- Catches a lifting carriage at its lowest point, so that its guide rollers can't fall out of their tracks over a dip in the floor.
- Must be fitted after the carriage has been slid into the mast from below.
- Mounts on the front face (datum) of a 7.94 mm cross plate, 40 to 143 mm above the floor. The plate has two M8 clearance holes 60 mm apart, 118 mm up, centred on the truck.
- Two 4.76 mm lugs, 9 mm apart about the centreline, come down on it. Their flat undersides run from 57 to 70 mm ahead of the datum and must stop at 87 mm above the floor.
- The carriage's back passes 70 mm ahead of the datum. Pads on it reach back to 60 mm, beyond 104 mm from the centreline.
- Load: 1,580 N, carriage and full cylinder.
- 1,000 a year; wet floors.

Because the carriage has to go in first, the stop is a separate bolted piece. An angle does the job: one leg against the cross plate, the other reaching forward under the lugs.

It is folded from 6.35 mm S235 plate, 100 mm wide, with a 10 mm inside radius. The shelf reaches 63 mm, so the lugs land on its last 6 mm and the carriage's back passes 7 mm clear. At 100 mm wide it also stays well inside the pads.

The load acts about 57 mm from the middle of the upright leg: 1,580 × 57 / 672 mm³ = 134 MPa, below the 235 MPa yield. The leg is 52 mm high, which puts the two 9 mm holes above the bend, where the bolt heads sit flat. The blank is laser cut, folded and drilled, then powder coated on its own.

CAD program (CadQuery, mm):

```python
"""Carriage stop. The rope lugs land on it as the platform reaches the floor, so the rollers stay in their tracks.

Its origin is on the cross plate's front face, midway across the truck and level with the stop's underside, 80.65 above the floor; y points forward.
"""

import cadquery as cq

THICK = 6.35
THICK_R = 10
M8_HOLE = 9
REST_W, REST_L, REST_H, REST_PITCH, REST_BOLT_Z = 100, 63, 52, 60, 118  # the carriage's lower stop
ROPE_UP = 98
ROPE_LUG_R = 11
REST_Z = ROPE_UP - ROPE_LUG_R - THICK  # the lower stop's underside


stop = (
    cq.Workplane("YZ")
    .polyline([(0, 0), (REST_L, 0), (REST_L, THICK), (THICK, THICK), (THICK, REST_H), (0, REST_H)])
    .close()
    .extrude(REST_W / 2, both=True)
)
stop = stop.edges("|X").edges(cq.selectors.NearestToPointSelector((0, THICK, THICK))).fillet(THICK_R)
stop = stop.edges("|X").edges(cq.selectors.NearestToPointSelector((0, 0, 0))).fillet(THICK_R + THICK)
stop = (
    stop.copyWorkplane(cq.Workplane("XZ", origin=(0, 0, REST_BOLT_Z - REST_Z)))
    .rarray(REST_PITCH, 1, 2, 1)
    .hole(M8_HOLE)
)

result = stop
```
